Frame behind the touchscreen in a toy robot's head. It holds display, camera and main board as one unit.

- Datum: middle of the display's back; x across, v up, z to the rear (mm).
- Display 165 × 104 × 3.5, 145 g, in front of z 0. Its flex, about 26 wide, leaves at v −42.
- Camera 8.5 square, its back at z 0, centre at v 57. The flex leaves upward, 6 wide with an end 12.5 wide.
- Main board 100 × 64, centred at v 4, with holes 92 × 56 apart for 2 × 8 thread-forming screws.
- The head offers two 3 mm pins at x ±89, v 0, and four screw bosses for 2 mm screws at x ±89, v ±22. Their axes slant 21° to z and rise to the rear; the pins' places hold at z 0.9, the screws' at z 2.2. The bosses end at z 0.
- The head's inside is 98 either side of the middle.
- A foam seal presses on the display's front.
- 30,000 a year, indoors.

One ABS moulding does the work of a bracket, a frame and a set of spacers. The plate is only 1.8 mm thick. Ribs 3 mm high, eight upright and five level, stiffen it against the foam's push, and two of the level ones run through the board's posts.

Fences in front leave 0.2 mm round the display, which is taped on. The camera sits between side fences and two corner stops. Its flex leaves through a 6.8 mm gap and folds over the plate's open edge, so the 12.5 mm end never has to pass a slot. The display's flex passes a 32 × 5 mm slot.

The posts hold the board 8.5 mm behind the display, clear of the ribs.

The head's pins slant through the plate, so each slot is 3.15 mm wide but 4.05 mm tall, and grips the pin by its near and far edges. The four screw ears are sloped by 21°, so the screw heads sit square.

The model, in build123d:

```python
"""Display carrier. Its plate is taped on the display's back; fences toward -z hold display and camera, ribs and posts stand toward +z.
The camera's flex leaves between two corner stops and folds over the plate's open edge, so that its wide end passes no slot."""

import math
from build123d import *

RIB = 1.4  # thickness of a fence at its tip; the ribs behind the plate have 1.2
DRAFT = 0.6  # degrees on ribs, bosses and cores
FACE_TILT = 21
SMALL_PILOT = 1.6
SMALL_CLEAR = 2.3
SMALL_BOSS = 4.4
CAMERA_V = 57
DISPLAY_W = 165
DISPLAY_H = 104
DISPLAY_T = 3.5
CAMERA_W = 8.5
CAMERA_FLEX = 6
CARRIER_T, CARRIER_RIB, CARRIER_EAR, CARRIER_SCREWS = 1.8, 3, 2.2, [(89, 22), (89, -22)]
DOWEL_D = 3
DOWEL_PLAY = 0.15
FLEX_SLOT = (0, -42, 32, 5)  # in the carrier: x, v, size
MAIN_V = 4
MAIN_POST = 8.5
MAIN_HOLES = (92, 56)


def cos(degrees):
    return math.cos(math.radians(degrees))


def tan(degrees):
    return math.tan(math.radians(degrees))


def pairs(places):
    """Each place on the left and on the right."""
    return [(hand * x, *rest) for x, *rest in places for hand in (1, -1)]


def corners(w, h):
    return pairs([(w / 2, h / 2), (w / 2, -h / 2)])


def turned(profile, place=Plane.XY):
    """A profile of (radius, height) turned about the z axis of a plane."""
    with BuildPart() as body:
        with BuildSketch(Plane(place.origin, place.x_dir, -place.y_dir)):
            Polygon(*profile, align=None)
        revolve(axis=Axis(place.origin, place.z_dir))
    return body.part


def pillar(tip, long, d):
    """A boss, or the pin that cores one: d at its tip, thickening along the tip's plane's z."""
    return Solid.make_cone(d / 2, d / 2 + long * tan(DRAFT), long, tip)


def pilot(mouth, depth, d, above=0.2):
    """The cored hole of a thread-forming screw, with a lead-in that is open to this far above its mouth."""
    r = d / 2 + 0.02
    entry = [(0, -above), (r + 0.52, -above)] if above > 0.2 else [(0, -0.2)]
    return turned([*entry, (r + 0.5, -0.2), (r, 0.3), (r - depth * tan(DRAFT), depth), (0, depth)], mouth)


def blade(tip, long, x0, x1, y0, y1):
    """A rib, or the steel that forms a notch: a rectangle at its tip, thickening along the tip's plane's z."""
    grow = 2 * long * tan(DRAFT)
    with BuildPart() as rib:
        with BuildSketch(tip.offset(long)):
            with Locations(((x0 + x1) / 2, (y0 + y1) / 2)):
                Rectangle(abs(x1 - x0) + grow, abs(y1 - y0) + grow)
        extrude(amount=-long, taper=DRAFT)
    return rib.part


w, h, pocket = DISPLAY_W / 2 + 0.2, DISPLAY_H / 2 + 0.2, CAMERA_W / 2 + 0.1
fence, crest = Plane.XY.offset(-DISPLAY_T + 0.6), Plane((0, 0, CARRIER_T + CARRIER_RIB), x_dir=(1, 0, 0), z_dir=(0, 0, -1))
posts = [(x, y + MAIN_V) for x, y in corners(*MAIN_HOLES)]
with BuildPart() as carrier:
    with BuildSketch() as plate:
        Rectangle(2 * (w + RIB + 0.2), 2 * (h + RIB + 0.2))
        chamfer(plate.vertices(), 7)
        with Locations((0, CAMERA_V)):
            RectangleRounded(2 * (pocket + RIB + 0.5), 2 * (pocket + RIB + 0.5), 1)
        with Locations(pairs([(CARRIER_SCREWS[0][0], 0)])):  # each slot grips one of the head's slanting pins, by its near and its far edge
            RectangleRounded(12, 10, 2)
            SlotOverall(DOWEL_D / cos(FACE_TILT) + CARRIER_T * tan(FACE_TILT) + DOWEL_PLAY, DOWEL_D + DOWEL_PLAY, rotation=90, mode=Mode.SUBTRACT)
        with Locations(FLEX_SLOT[:2]):
            SlotOverall(*FLEX_SLOT[2:], mode=Mode.SUBTRACT)
    extrude(amount=CARRIER_T)
    for hand in (1, -1):
        add([blade(fence, DISPLAY_T, hand * 15, hand * 65, up * h, up * (h + RIB)) for up in (1, -1)])
        add(blade(fence, DISPLAY_T, hand * w, hand * (w + RIB), -38, 38))
        add(blade(fence, DISPLAY_T, hand * pocket, hand * (pocket + RIB), CAMERA_V - pocket + 1.5, CAMERA_V + pocket + 0.5))
        add(blade(fence, DISPLAY_T, hand * (CAMERA_FLEX / 2 + 0.4), hand * (pocket + 0.9), CAMERA_V + pocket, CAMERA_V + pocket + RIB))
        add([blade(crest, CARRIER_RIB + 0.5, hand * (x - 0.6), hand * (x + 0.6), 6.2 - h, h - 6.2) for x in (22, MAIN_HOLES[0] / 2, 66, w - 2.5)])
    add([blade(crest, CARRIER_RIB + 0.5, 2.5 - w, w - 2.5, -y - 0.6, -y + 0.6) for y in (6 - h, posts[2][1], MAIN_V, posts[0][1], h - 6)])
    add([pillar(Plane((x, y, MAIN_POST), z_dir=(0, 0, -1)), MAIN_POST - 1, SMALL_BOSS) for x, y in posts])
    add([pilot(Plane((x, y, MAIN_POST), z_dir=(0, 0, -1)), MAIN_POST - 1.1, SMALL_PILOT) for x, y in posts], mode=Mode.SUBTRACT)
    for x, v in pairs(CARRIER_SCREWS):  # ears, sloped so that their screws lie along the pull of the head
        with BuildSketch(Plane.YZ.offset(x - math.copysign(1, x))):
            Polygon((v - 5, 0), (v + 3, 0), (v + 3, CARRIER_EAR - 3 * tan(FACE_TILT)), (v - 5, CARRIER_EAR + 5 * tan(FACE_TILT)), align=None)
        extrude(amount=5, both=True)
        with BuildSketch():
            with Locations((x, v - CARRIER_EAR * tan(FACE_TILT) / 2)):
                SlotOverall(SMALL_CLEAR + 1, SMALL_CLEAR, rotation=90)
        extrude(amount=2 * CARRIER_EAR, mode=Mode.SUBTRACT)

result = carrier.part
```
